A wire nail machine needs a base that carries its bed and shelters its motor. Datum: floor and centre of the base; x runs along the wire, and the belts lie on the −y side.

- Isolators: four, seats at z 88, M12 studs at x ±395, y ±270. No floor bolts.
- Bed: underside at z 680; M16 screws from below at x ±310, y ±192; 12 mm dowels at (−345, −205) and (345, 205).
- Motor: enters from −y and is 279 mm wide with its terminal box; axis at x 76, z 412. It tilts on a 25 mm shaft along y at x 200, z 224, held by two 16 mm arms at y −266 and −185.
- Belt tensioner: one M10 screw on the −y side at x −136, z 426.
- Electrical cabinet: on the +x side, centred at y 40, z 490; cables enter through its back.
- Drive guard: two stays on the −y side, M8 at x −39 and 240, z 634.
- Oiling: pump on the +y side, M6 at x −318.5 and −121.5, z 315; waste oil bottle beside it, M6 at x 170 and 230, z 420; distributors on both these sides, M5 at z 535, centred at x −291 and −190. Oil lines and a cable leave over the −x wall, between y −154 and −66.
- The complete machine weighs up to 1,200 kg and is lifted on two 40 mm bars.
- 120 a year.

At 120 a year a pattern and cores pay off, so this hollow base is sand-cast in GJL-300 and then machined.

The walls measure 734 × 484 mm outside and are 18 mm thick. Strength doesn't decide that: beside the windows, 12,000 N on about 28,000 mm² is 0.4 N/mm². The thickness gives the tensioner's M10 screw its thread in the wall itself.

A flange at the foot reaches out to the isolators. Its underside is relieved by 4 mm between the corners, so only four seats have to lie in one plane. At the top a 25 mm rim turns inward and takes the bed's screws from below. The hose notch in the −x wall is cut down to z 649, right through the rim and its fillet. The hoses would pass at z 657 too, but that is 2 mm short of the rim's underside and would leave a leaf of iron that breaks in milling.

The motor goes in through a 392 × 402 mm window. Behind its lower corner a cast lug reaches to 104 mm from the outer face, with a 16.5 mm slot for the inner arm. The hinge shaft is thus held on both sides of that arm. Holes of 44 mm through both side walls take the lifting bars. The heads of the bed's screws hang down beside them to z 639, and with holes 8 mm higher, up to z 644, the bars wouldn't pass. So the holes are centred at z 614, which leaves 3 mm under the heads, and 4 mm above the valves of the oil distributors. On each side an oil line rises across the −x hole; it comes off before the bar goes in. On the −y side the +x bar meets the back of the drive guard 132 mm from the wall, and the bed overhangs 112 mm of that, which leaves only 20 mm for a sling. So the guard's back must get a 44 mm hole in line with the bar, with a screwed-on cover for when the machine runs. For lifting, the guard's front is taken off and the bar pushed through until its end stands clear of the flywheel.

CAD program (CadQuery, mm):

```python
"""Pedestal."""

import math
import cadquery as cq

CAST_R = 6
PITCH = {3: 0.5, 4: 0.7, 5: 0.8, 6: 1, 8: 1.25, 10: 1.5, 12: 1.75, 16: 2}
CLEAR = {3: 3.4, 4: 4.5, 5: 5.5, 6: 6.6, 8: 9, 10: 11, 12: 13.5, 16: 17.5}
FEET = [(x, y) for x in (-395, 395) for y in (-270, 270)]
FOOT_H = 88
FLANGE_X, FLANGE_Y, FLANGE_TOP, COVE_R = 424, 297, 126, 26
PAD_X, PAD_Y, PAD_TOP, SOLE_RELIEF, SPOT_FACE_D, SPOT_FACE_Z = 305, 200, 134, 4, 28, 133
PED_X, PED_Y, PED_TOP, PED_WALL, PED_RIM = 367, 242, 680, 18, 25
WINDOW_X, WINDOW_Z = (-107, 285), (195, 597)
FAR_WINDOW_X = (-107, 80)
BAR_HOLES, BAR_HOLE_D = [(-326, 614), (326, 614)], 44  # the bars pass under the heads of the bed's screws
HOSE_NOTCH_Y, HOSE_NOTCH_Z = (-154, -66), 649  # right through the rim and its fillet
PED_MOUTH = (280, 165)
BED_BOLTS, BED_DOWELS = [(x, y) for x in (-310, 310) for y in (-192, 192)], [(-345, -205), (345, 205)]
MOTOR_HINGE, MOTOR_TILT, HINGE_SHAFT_D = (200, 224), 15, 25
HINGE_LUG_END, HINGE_LUG_H, HINGE_SLOT = -138, 56, 16.5
ARM_Y = (-266, -185)
TENSION_EYE = (-350, 8)  # on the motor base
TENSION_SCREW_Z = 426
STAYS = [(-39, 634), (240, 634)]
METER_Z = 535
METER_PITCH = 17.5
METERS = {5: -291, 3: -190}
FEED_LINE_HOLES = [(-238, 560), (-247, 574)]
PUMP_AT, PUMP_HOLES = (-220, 173), [(-98.5, 142), (98.5, 142)]
BOTTLE_AT = (200, 400)
BOTTLE_SCREWS = [(-30, 20), (30, 20)]
DRAIN_HOLE_Z = 540
CABINET_AT = (40, 490)
CABINET_SCREWS = [(u, v) for u in (-149, 149) for v in (-150, 131)]
GLANDS_V = -138
GLAND_PORT = (-105, 117), (GLANDS_V - 20, GLANDS_V + 20)
EARTH_GLAND_AT, EARTH_SCREW_Z, EARTH_SPOT = (126, 34), 195, (16, 1)  # the pedestal's earth screw sits in a bare spot face
TIE_THREAD = 12
NOTCH_TIE, FLANGE_TIES = (-358, -141), [(-180, -178, 0), (-35, -200, 0), (52, -180, 45), (100, -200, 0)]  # under the top flange: x, y, and how the mount is turned
WALL_TIES = {  # inside the pedestal: along the wall, height, and how the mount is turned
    "near": [(220, 625, 0), (315, 540, 90)],
    "far": [(105, 575, 0), (250, 575, 0), (105, 390, 0), (245, 420, 0)],
    "rear": [(-125, 480, 0), (-7, 435, 90), (155, 520, 0), (54, 435, 90), (160, 430, 0)],
}
WALL_GLAND_AT = (130, 615)
SIDES = (-1, 1)  # near, far


def both(half, middle=0):
    return middle - half, middle + half


def symmetric(half):
    """The corners of an outline from those of its right half."""
    return [*half, *((-u, v) for u, v in half[::-1])]


TILT = math.radians(MOTOR_TILT)
TENSION_X = MOTOR_HINGE[0] + TENSION_EYE[0] * math.cos(TILT) + TENSION_EYE[1] * math.sin(TILT)
EARTH_SCREW = CABINET_AT[0] + EARTH_GLAND_AT[0], EARTH_SCREW_Z


def block(xs, ys, zs):
    """A box from its limits along each axis."""
    size = [high - low for low, high in (xs, ys, zs)]
    return cq.Workplane("XY").box(*size, centered=False).translate((xs[0], ys[0], zs[0]))


def pedestal_profile(plane, axis, wall, flange, top):
    """A prism along one axis, with the outline of flange, cove and wall up to the top."""
    half = [(flange, FOOT_H), (flange, top), (wall, top + 3), (wall, PED_TOP)]
    return (
        cq.Workplane(plane)
        .polyline(symmetric(half))
        .close()
        .extrude(2 * FLANGE_X, both=True)
        .edges(f"|{axis}")
        .edges(">>Z[-2]")
        .fillet(COVE_R)
    )


def pedestal_outside(top):
    return pedestal_profile("YZ", "X", PED_Y, FLANGE_Y, top).intersect(
        pedestal_profile("XZ", "Y", PED_X, FLANGE_X, top)
    )


def on_lug_root(edge):
    """Where the hinge lug meets the walls."""
    c = edge.Center()
    beside_lug = abs(c.z - MOTOR_HINGE[1]) < HINGE_LUG_H / 2 + 1
    return beside_lug and (c.y < PED_WALL - PED_Y + 1 or c.x > PED_X - PED_WALL - 9)


def pedestal_room():
    """The inside, less the lug that carries the motor's hinge"""
    sand = (
        block(both(PED_X - PED_WALL), both(PED_Y - PED_WALL), (0, PED_TOP - PED_RIM))
        .edges("|Z")
        .fillet(12)
        .faces(">Z")
        .edges()
        .fillet(CAST_R)
    )
    lug = (
        block(
            (MOTOR_HINGE[0] - HINGE_LUG_H / 2, PED_X),
            (-PED_Y, HINGE_LUG_END),
            both(HINGE_LUG_H / 2, MOTOR_HINGE[1]),
        )
        .edges("|Y")
        .fillet(10)
    )
    mouth = block(*map(both, PED_MOUTH), (PED_TOP - PED_RIM, PED_TOP + 90)).edges("|Z").fillet(40)
    return sand.cut(lug).edges().filter(on_lug_root).fillet(CAST_R).union(mouth)


near, far, rear = (-PED_Y, PED_WALL - PED_Y), (PED_Y - PED_WALL, PED_Y), (PED_X - PED_WALL, PED_X)

pads = (
    cq.Workplane("XY", origin=(0, 0, FOOT_H))
    .polyline([(PAD_X - 4, PAD_Y), (FLANGE_X, PAD_Y + 4), (FLANGE_X, FLANGE_Y), (PAD_X, FLANGE_Y)])
    .close()
    .extrude(PED_TOP - FOOT_H)
    .mirror("YZ", union=True)
    .mirror("XZ", union=True)
)
pedestal = pads.intersect(pedestal_outside(PAD_TOP)).union(pedestal_outside(FLANGE_TOP)).cut(pedestal_room())

# windows and the port for the cabinet's glands
port_y, port_z = ([at + v for v in span] for at, span in zip(CABINET_AT, GLAND_PORT))
pedestal = (
    pedestal.cut(block(WINDOW_X, near, WINDOW_Z).edges("|Y").fillet(22))
    .cut(block(FAR_WINDOW_X, far, WINDOW_Z).edges("|Y").fillet(22))
    .cut(block(rear, port_y, port_z).edges("|X").fillet(15))
)

# it stands on its corners
sole = (FOOT_H - 10, FOOT_H + SOLE_RELIEF)
pedestal = pedestal.cut(block(both(PAD_X), both(FLANGE_Y + 40), sole)).cut(
    block(both(FLANGE_X + 40), both(PAD_Y), sole)
)

# hose notch and the fork of the motor's hinge
pedestal = pedestal.cut(
    block((-PED_X - 20, 20 - PED_MOUTH[0]), HOSE_NOTCH_Y, (HOSE_NOTCH_Z, PED_TOP + 20)).edges("|Z").fillet(10)
).cut(block(both(36, MOTOR_HINGE[0]), both(HINGE_SLOT / 2, ARM_Y[1]), both(HINGE_LUG_H, MOTOR_HINGE[1])))

# feet
spot_top = PAD_TOP + COVE_R
pedestal = (
    pedestal.copyWorkplane(cq.Workplane("XY", origin=(0, 0, spot_top)))
    .pushPoints(FEET)
    .cboreHole(CLEAR[12], SPOT_FACE_D, spot_top - SPOT_FACE_Z, spot_top - FOOT_H)
)

# top flange
pedestal = (
    pedestal.copyWorkplane(cq.Workplane("XY", origin=(0, 0, PED_TOP)))
    .pushPoints(BED_BOLTS)
    .hole(CLEAR[16], PED_RIM)
    .pushPoints(BED_DOWELS)
    .hole(12, 16)
    .pushPoints([tie[:2] for tie in FLANGE_TIES])
    .hole(5, PED_RIM)
)

# blind thread in the hose notch; the core hole goes three pitches further
pedestal = (
    pedestal.copyWorkplane(cq.Workplane("XY", origin=(0, 0, HOSE_NOTCH_Z)))
    .pushPoints([NOTCH_TIE])
    .cboreHole(5 - PITCH[5], 5, TIE_THREAD, TIE_THREAD + 3 * PITCH[5])
)

# near wall, some holes going on through the far one
pedestal = (
    pedestal.copyWorkplane(cq.Workplane("XZ", origin=(0, near[0], 0)))
    .pushPoints(BAR_HOLES)
    .hole(BAR_HOLE_D, 2 * PED_Y)
    .pushPoints([MOTOR_HINGE])
    .hole(HINGE_SHAFT_D, PED_Y)
    .pushPoints([(TENSION_X, TENSION_SCREW_Z)])
    .hole(10, PED_WALL)
    .pushPoints(STAYS)
    .hole(8, PED_WALL)
    .pushPoints(FEED_LINE_HOLES)
    .hole(7, PED_WALL)
    .pushPoints([(x + s * METER_PITCH / 2, METER_Z) for x in METERS.values() for s in SIDES])
    .hole(5, 2 * PED_Y)
    .pushPoints([tie[:2] for tie in WALL_TIES["near"]])
    .hole(5, PED_WALL)
    .pushPoints([WALL_GLAND_AT])
    .hole(12, PED_WALL)  # M12 x 1.5
)

# far wall, from the inside
pedestal = (
    pedestal.copyWorkplane(cq.Workplane("XZ", origin=(0, far[0], 0)))
    .pushPoints([tie[:2] for tie in WALL_TIES["far"]])
    .hole(5, PED_WALL)
    .pushPoints([(at[0] + x, at[1] + z) for at, holes in ((PUMP_AT, PUMP_HOLES), (BOTTLE_AT, BOTTLE_SCREWS)) for x, z in holes])
    .hole(6, PED_WALL)
    .pushPoints([(BOTTLE_AT[0], DRAIN_HOLE_Z)])
    .hole(12, PED_WALL)
)

# rear wall
pedestal = (
    pedestal.copyWorkplane(cq.Workplane("YZ", origin=(rear[1], 0, 0)))
    .pushPoints([tie[:2] for tie in WALL_TIES["rear"]])
    .hole(5, PED_WALL)
    .pushPoints([(CABINET_AT[0] + u, CABINET_AT[1] + v) for u, v in CABINET_SCREWS])
    .hole(6, PED_WALL)
    .pushPoints([EARTH_SCREW])
    .cboreHole(6, *EARTH_SPOT, PED_WALL)
)

result = pedestal
```
